- Holds eleven cables side by side against a flat aluminium column inside a bench instrument.
- Cable diameters in order: 2.4, 2.4, 2.4, 3, 3, 3, 2.4, 2.4, 3, 2.4, 2.4 mm, at 3.5 mm pitch, all touching the column.
- The second and third are each two single 1.2 mm wires side by side, 2.4 mm across together.
- The column has two M2 threads, 5 mm deep and 42.5 mm apart, with the row of cables centred between them.
- Cables must not creep when a plug is pulled, and their sheaths must not be cut.
- A moving stage passes 11 mm from the column, so clamp and screw heads stay within 10 mm.
- 120 a year.

Eleven notches of two sizes in one small bar would be slow to mill. Printed in nylon powder they cost nothing extra, and PA12 is kind to the sheaths.

Each notch is 0.4 mm shallower than its cable is thick, so every round cable is squeezed by the same amount whatever its size, as long as the bar stays straight. A plain flat bar would hold the 3 mm cables and leave the 2.4 mm ones loose.

The bar is 5 mm high, which leaves 2.4 mm over the deepest notch. With a 2 mm steel strip on its back and M2 pan heads it stands 8.6 mm off the column. It is 8 mm wide and 47.5 mm long, just enough to surround the two 2.4 mm screw holes. An M2x10 screw reaches 3 mm into the column.

On its own, the bar is too limp to hold the cables in the middle. Only its two screws hold it down, 42.5 mm apart, and it is about 3 mm thick over the cables (I = 8 x 3³ / 12 = 18 mm⁴, E = 1700 MPa). Even with rigidly held ends, an even load of 384 x 1700 x 18 x 0.4 / 42.5³ = 61 N, under 6 N a cable, bows it by the whole 0.4 mm. So the strip on its back is stainless steel, 47.5 x 8 x 2 mm, with the same two holes, and the screws clamp both. At 10 N a cable the strip bows only 0.1 mm, even if its ends can tilt, which leaves 0.3 mm of squeeze in the middle.

The strip doesn't help the two pairs of single wires: they can lie flat, 1.2 mm high under notches 2 mm high. The wiring's designer is therefore asked for a round two-core cable of 2.4 mm in place of each pair, and their notches are drawn for it. With single wires these two are not held. The strip is a piece of its own; the model below is the bar.

The part in CadQuery (millimetres):

```python
"""Trunk clamp."""

import cadquery as cq

MOTOR_CABLE = 3
SIGNAL_CABLE = 2.4  # round; backlight and lamp need two-core cables, not single wires
LANE = 3.5
TRUNK = dict(y_home=SIGNAL_CABLE, backlight=SIGNAL_CABLE, lamp=SIGNAL_CABLE, y_motor=MOTOR_CABLE, panel=MOTOR_CABLE, stop=MOTOR_CABLE,
             tray=SIGNAL_CABLE, x_limit=SIGNAL_CABLE, x_motor=MOTOR_CABLE, x_home=SIGNAL_CABLE, y_limit=SIGNAL_CABLE)
CABLE_CLAMP_H = 5  # a 2 mm steel strip lies on top and keeps the bar straight
CABLE_GRIP = 0.4
CLEARANCE = {2: 2.4, 3: 3.4, 4: 4.5, 5: 5.5, 6: 6.6}


def row(count, pitch, middle=0):
    return [middle + (k - (count - 1) / 2) * pitch for k in range(count)]


def clamp_holes(lanes):
    x = lanes * LANE / 2 + 2
    return [(-x, 0), (x, 0)]


sizes = list(TRUNK.values())

screws = clamp_holes(len(sizes))
clamp = (
    cq.Workplane("XY")
    .box(2 * screws[1][0] + 5, 8, CABLE_CLAMP_H, centered=(True, True, False))
    .edges("|Z")
    .fillet(2)
)

channel = cq.Workplane("XY").box(len(sizes) * LANE - 0.4, 16, MOTOR_CABLE / 2, centered=(True, True, False))
clamp = clamp.cut(channel)
for x, d in zip(row(len(sizes), LANE), sizes):
    cable = cq.Workplane("XZ").center(x, d / 2 - CABLE_GRIP).circle(d / 2).extrude(8, both=True)
    clamp = clamp.cut(cable)

clamp = clamp.faces(">Z").workplane(origin=(0, 0, 0)).pushPoints(screws).hole(CLEARANCE[2])

result = clamp
```
